A six-rotor drone carries each corner motor on one of these pieces, and stands on all four. Distances run outward from the craft's middle, heights up from the ground.

- Bottom plate: 2 mm thick, top face at 9. It has an opening from 39 to 46 and an M3 screw from below at 51.5.
- Deck: 2 mm thick, underside at 34, with an opening from 41 to 50. Both openings will suit the thickness chosen.
- Motor axis at 237.6. The 3 mm motor pad has its underside at 18, a 9 mm hole on the axis and M3 screws 9.5 either side of it.
- Two 2 mm braces, each at 45 degrees to this piece, meet above its outer end, with outer faces crossing at 262.3. They span heights 13 to 18 and must be gripped under the pad.
- Three motor leads are taped to the flank at 113 or 130, in a 10 mm band.
- Load: 45 N upward at the motor.
- Outdoor use; 4,000 a year.

The load is a long cantilever in one plane, so a plate standing on edge suits it. I laser-cut it from 5 mm 7075-T6, which leaves 1 mm beside each M3 thread in its edges.

It is 25 mm high at the root, to fill the space between the plates, and 13.5 mm at the taped waist. Bending peaks at the waist's inner end: 45 N x 133 mm / 152 mm³, or about 40 MPa. Under the motor 9 mm is enough.

Tabs enter both plates, with round reliefs so that their shoulders seat. A short tab rises 1.5 mm into the pad's 9 mm hole and centres it. At the tip a toe 4 mm high carries the braces. The edge under the outer pad screw is 0.1 mm low, so that screw pulls the pad onto the braces before it meets the arm. A tapered fin below, near the motor, reaches the ground as a landing leg.

CAD program (CadQuery, mm):

```python
"""Corner arm."""

import math
import cadquery as cq

SHEET, PAD, ARM = 2, 3, 5  # thickness of fuselage plates and braces, of the motor pads and of the arms
PLAY = 0.15
RELIEF = 0.8
WINDOW_R = 1.1  # inside corner behind the toe
KEEL = 9  # lower edge of arms and braces, which is the floor of the bay
BAY = 25
DECK = KEEL + BAY  # underside of the top deck
SPAN = 168  # from the middle to a motor, along and across
CORNER = SPAN * math.sqrt(2)
TIP = 9  # height of an arm under its motor
WAIST = 13.5  # height of an arm at its tape band
SEAT = KEEL + TIP  # underside of a corner pad
BRACE = 184.5  # from the middle to the mid-plane of a brace
BRACE_OUT = BRACE + SHEET / 2
TOE = 4  # height of the toe on which an arm carries the braces
NIP = 0.1  # an arm stands this far clear under its outer pad screw, which so clamps the braces between pad and toe
CORNER_ROOT, CORNER_TAB = 36, (41, 50)  # from the middle to the arm's end, and to its tab in the deck
CORNER_FOOT, CORNER_SCREW = (39, 46), 51.5  # its tab in the bottom plate, and the screw that draws it down there
PAD_SCREW = 9.5  # each side of the motor's axis, along the arm
TAP_DRILL, PAD_THREAD, ROOT_THREAD, UNDER_THREAD = 2.5, 6, 7, 1  # M3 in the arm's edges: depths, and how much deeper it is drilled
SHAFT_HOLE = 9  # in a pad; it also takes the arm's locating tab


def bends(points, radii):
    """For each corner of a chain of points: where its rounding begins, its middle and where it ends."""
    for k, (here, radius) in enumerate(zip(points, radii)):
        if not radius:
            yield here, None, here
            continue
        back, on = (points[k - 1] - here).normalized(), (points[(k + 1) % len(points)] - here).normalized()
        half = back.getAngle(on) / 2
        leg = radius / math.tan(half)
        yield here + back * leg, here + (back + on).normalized() * (radius / math.sin(half) - radius), here + on * leg


def outline(corners):
    """A closed flat outline through corners (x, y), rounded where a radius follows."""
    arcs = list(bends([cq.Vector(*c[:2]) for c in corners], [c[2] if len(c) > 2 else 0 for c in corners]))
    first = arcs[0][2]
    path = cq.Workplane("XY").moveTo(first.x, first.y)
    for start, middle, end in arcs[1:] + arcs[:1]:
        path = path.lineTo(start.x, start.y)
        if middle is not None:
            path = path.threePointArc((middle.x, middle.y), (end.x, end.y))
    return path.close()


def tab(start, end, shoulder, top):
    """Corners of a tab along an edge; its tip is eased to lead it into the slot."""
    return [(start, shoulder), (start, top, 0.5), (end, top, 0.5), (end, shoulder)]


def tab_reliefs(start, end, shoulder):
    """Centres of the notches that let a tab's shoulders seat."""
    return [(min(start, end) - RELIEF, shoulder), (max(start, end) + RELIEF, shoulder)]


def tapped(depth):
    """A blind M3 hole, down from the origin."""
    drilled = depth + UNDER_THREAD
    return (
        cq.Workplane("XZ")
        .polyline([(0, 0), (1.5, 0), (1.5, -depth), (TAP_DRILL / 2, -depth), (TAP_DRILL / 2, -drilled), (0, -drilled - 0.3 * TAP_DRILL)])
        .close()
        .revolve(360, (0, 0, 0), (0, 1, 0))
    )


def arm_threads(root_screw, motor, seat):
    """An arm's tapped holes: x and y of the mouth, 1 if it opens upward, and the depth."""
    return [(root_screw, KEEL, -1, ROOT_THREAD), (motor - PAD_SCREW, seat, 1, PAD_THREAD), (motor + PAD_SCREW, seat - NIP, 1, PAD_THREAD - NIP)]


CORNER_THREADS = arm_threads(CORNER_SCREW, CORNER, SEAT)


def arm(root, foot, head, lower_edge, upper_edge, motor, seat, threads):
    """An arm lying flat: x runs from the craft's middle and y is the height over the ground."""
    half = math.sqrt(SHAFT_HOLE ** 2 - ARM ** 2) / 2 - PLAY / 2
    pilot = [(motor + half, seat - NIP), *tab(motor + half, motor - half, seat, seat + PAD / 2)[1:]]
    plate = outline([(root, KEEL, 0.5), *tab(*foot, KEEL, KEEL - SHEET), *lower_edge, *pilot, *upper_edge,
                     *tab(*head[::-1], DECK, DECK + SHEET), (root, DECK, 0.5)]).extrude(ARM)
    notches = (
        cq.Workplane("XY")
        .pushPoints([*tab_reliefs(*foot, KEEL), *tab_reliefs(*head, DECK),
                     (motor - half - RELIEF, seat), (motor + half + RELIEF, seat - NIP)])
        .circle(RELIEF)
        .extrude(ARM)
    )
    plate = plate.cut(notches)
    for x, y, opens, depth in threads:
        plate = plate.cut(tapped(depth).rotate((0, 0, 0), (1, 0, 0), -90 * opens).translate((x, y, ARM / 2)))
    return plate


end = BRACE_OUT * math.sqrt(2) - ARM / 2
leg = [(211, KEEL, 2), (214.5, 0, 1.5), (219, 0, 2), (231, KEEL, 4)]
toe = [(end, KEEL, 1), (end, KEEL + TOE), (end - 5, KEEL + TOE, WINDOW_R), (end - 5, SEAT - NIP)]
back = [(205, SEAT, 100), (142, KEEL + WAIST, 100), (96, KEEL + WAIST, 60), (56, DECK, 3)]

result = arm(CORNER_ROOT, CORNER_FOOT, CORNER_TAB, leg + toe, back, CORNER, SEAT, CORNER_THREADS)
```
